- Inside a robot's wrist this shaft takes the turn from a mitre gear to the input hub of the last reducer.
- Datum: the point where the two mitre gears' axes cross; distances run along the shaft.
- Mitre gear: bore 12, from 16.5 to 34, key 4 × 4 × 12, with a 0.5 mm shim behind it to set the mesh.
- Bearings: two 6204 (20 × 47 × 14), starting at 38 and 64, with a spacer ring between.
- Input hub: bore 14, from 78 to 108, key 5 × 5 × 16. It must clamp both inner rings.
- Torque: 11 N m peak, either way; up to 5000 rpm.
- Runs in grease. Wheels must come off for service.
- 300 a year.

The gear's distance from the crossing point sets the mesh, so the shaft needs one firm shoulder that everything is stacked against. That is a Ø26 collar from 34.5 to 38: the gear and its shim bear on one side, the bearings on the other.

From there the Ø20 seat runs to 77.5 and the Ø14 hub seat to 107.5. Both end 0.5 mm short, so the end screw draws the hub onto the bearing rings and not onto the shaft. The gear seat is also 0.5 mm short at its end. An M5 thread in each end holds its wheel.

11 N m at the Ø12 seat puts about 1830 N on the key. With 8 mm of straight length and 1.5 mm standing in the gear, that is about 150 MPa, which C45 carries without hardening.

The piece is all steps round one axis, so it is turned, first against the tailstock and then in a collet. The two keyways are milled.

The part in OpenSCAD (millimetres):

```openscad
// Drive shaft.

$fn = 96;

SLIP = 0.04;   // half of this is taken off the diameter of a seat that slides in
PRESS = 0.02;  // half of this is added to the diameter of a seat that is pressed in

DRIVE_BEARING = [20, 47, 14];
DRIVE_BEARINGS_X = [38, 64];
DRIVE_BEARINGS_END = DRIVE_BEARINGS_X[1] + DRIVE_BEARING[2];

edge = 0.4;  // broken edges of the turned steps

MITRE_BORE = 12;
MITRE_FRONT = 16.5;
MITRE_BACK = 34;
// Parallel keys, DIN 6885 A: width, height, length, depth of the keyway in the shaft
MITRE_KEY = [4, 4, 12, 2.5];
INPUT_6_KEY = [5, 5, 16, 3];
MITRE_SHIM = [12.1, 22, 0.5];  // behind each gear, chosen to set the mesh and its backlash
INPUT_6_X = DRIVE_BEARINGS_END;
INPUT_6_BORE = 14;
INPUT_6_HUB = 30;  // its hub clamps both inner rings

// Screws in the shaft's ends
bolt_d = 5;
bolt_pitch = 0.8;
bolt_length = 12;
bolt_grip = 0.5 + 1.2;  // gap and washer
thread = ceil(bolt_length - bolt_grip + 1.5 * bolt_pitch);
drilled = thread + 2 * bolt_pitch;

// Steps of the shaft
start = MITRE_FRONT + 0.5;
collar = MITRE_BACK + MITRE_SHIM[2];
shoulder = INPUT_6_X - 0.5;
end = INPUT_6_X + INPUT_6_HUB - 0.5;
gear_r = (MITRE_BORE - SLIP / 2) / 2;
collar_r = 26 / 2;
bearing_r = (DRIVE_BEARING[0] + PRESS / 2) / 2;
input_r = (INPUT_6_BORE - SLIP / 2) / 2;

// The turned piece, with its edges broken
module stepped() {
    rotate_extrude()
        polygon([
            [0, start],
            [gear_r - edge, start], [gear_r, start + edge],
            [gear_r, collar],
            [collar_r - edge, collar], [collar_r, collar + edge],
            [collar_r, DRIVE_BEARINGS_X[0] - edge], [collar_r - edge, DRIVE_BEARINGS_X[0]],
            [bearing_r, DRIVE_BEARINGS_X[0]],
            [bearing_r, shoulder - edge], [bearing_r - edge, shoulder],
            [input_r, shoulder],
            [input_r, end - edge], [input_r - edge, end],
            [0, end]
        ]);
}

// Keyway on the +x side of a shaft of diameter d, centred at height z
module shaft_keyway(d, key, z) {
    translate([d / 2 - key[3], 0, z])
        rotate([90, 0, 90])
            linear_extrude(key[1])
                hull()
                    for (side = [-1, 1])
                        translate([0, side * (key[2] - key[0]) / 2])
                            circle(d = key[0]);
}

// Tapped hole that goes down from z = 0
module tap() {
    r = bolt_d / 2;
    core = (bolt_d - bolt_pitch) / 2;
    rotate_extrude()
        polygon([
            [0, -drilled - 0.36 * core],
            [core, -drilled],
            [core, -thread],
            [r, -thread],
            [r, 1],
            [0, 1]
        ]);
}

difference() {
    stepped();
    shaft_keyway(MITRE_BORE, MITRE_KEY, 25);
    shaft_keyway(INPUT_6_BORE, INPUT_6_KEY, INPUT_6_X + INPUT_6_HUB / 2);
    translate([0, 0, start]) rotate([180, 0, 0]) tap();
    translate([0, 0, end]) tap();
}
```
